The rear wing of a toy racer tilts by hand and stays put. This piece, one at each side, joins the wing to its pivot.

Requirements:
- Datum: the pivot axis. The pivot is a slit friction pin, 4.99 mm across when free, with a collar of 5.9 × 0.8 mm at one end and lips 5.5 mm across that spring out 3.0 mm past the hub's middle.
- Along the pivot it has one 8 mm module.
- The wing's holder has a cross hole square to the pivot, from 4.2 to 11.8 mm off its axis. The hole is 4.84 mm across with 1.88 mm arms, and two arms narrow to 4.72 mm in the middle.
- The pin's friction puts about 5 N mm on each hub.
- The wing must not twist in its holder.
- Yearly need: 120,000.

The hub has two jobs at right angles: a bore for the pin to rub in, and a key for the holder. A barrel 7.4 mm across and 7.8 mm long has a 4.9 mm bore, so the pin's halves stay sprung 0.09 mm. Counterbores at both ends take collar and lips, and let the hub serve either side.

From the barrel stands a cross stub, 4.8 mm across with 1.8 mm arms. It ends 11.8 mm from the pivot, flush with the holder's far face. A neck 5.8 mm wide backs its root and stops 0.2 mm short of the holder. The stub bends at only 5 / 7.0 = 0.7 MPa, because the pin slips first.

It is injection moulded in ABS and parted in its middle plane. Bore and stub both release there without slides.

The part in CadQuery (millimetres):

```python
"""Wing hub."""

import cadquery as cq

M = 8  # module: hole pitch of the usual pin-and-beam system
PLAY = 0.1  # each face stands this far inside its module
DRAFT = 0.6  # flanks lean so far from the parting line
BEAM_W = 7.4
BEAM_T = M - 2 * PLAY
HOLE_D = 4.9  # the system's pin hole
SINK_D = 6.2  # its counterbore, for a pin's collar or lip
SINK = 0.8
SEAT = BEAM_T / 2 - SINK  # floor of the counterbore from the middle
LEAD = 0.15
AXLE_D = 4.8  # the system's cross axle
AXLE_ARM = 1.8


def turned(*profile):
    """A solid of revolution about z, from (radius, z) corners."""
    return cq.Workplane("XZ").polyline(profile).close().revolve(360, (0, 0, 0), (0, 1, 0))


def pin_hole():
    """The system's pin hole along z, counterbored at +z and at -z."""
    bore, sink, end = HOLE_D / 2, SINK_D / 2, SEAT + SINK + PLAY
    near = [(bore, SEAT - LEAD), (bore + LEAD, SEAT), (sink - 0.06, SEAT), (sink + 0.02, end), (0, end)]
    far = [(r, -z) for r, z in reversed(near)]
    return turned(*far, *near)


def axle(length):
    tip, half = AXLE_D / 2, length / 2
    return (
        cq.Workplane()
        .box(AXLE_D + 1, AXLE_ARM, length)
        .union(cq.Workplane().box(AXLE_ARM, AXLE_D + 1, length))
        .intersect(turned((0, -half), (tip - 0.6, -half), (tip, 0.6 - half), (tip, half - 0.6), (tip - 0.6, half), (0, half)))
    )


outline = (
    cq.Sketch()
    .circle(BEAM_W / 2)
    .push([(M / 4, 0)])
    .rect(M / 2, AXLE_D + 1)
    .reset()
    .clean()
)

hub = (
    cq.Workplane()
    .placeSketch(outline)
    .extrude(BEAM_T / 2, both=True, taper=DRAFT)
    .union(axle(M + 0.4).rotate((0, 0, 0), (0, 1, 0), 90).translate((M - 0.4, 0, 0)))
    .cut(pin_hole())
)

result = hub
```
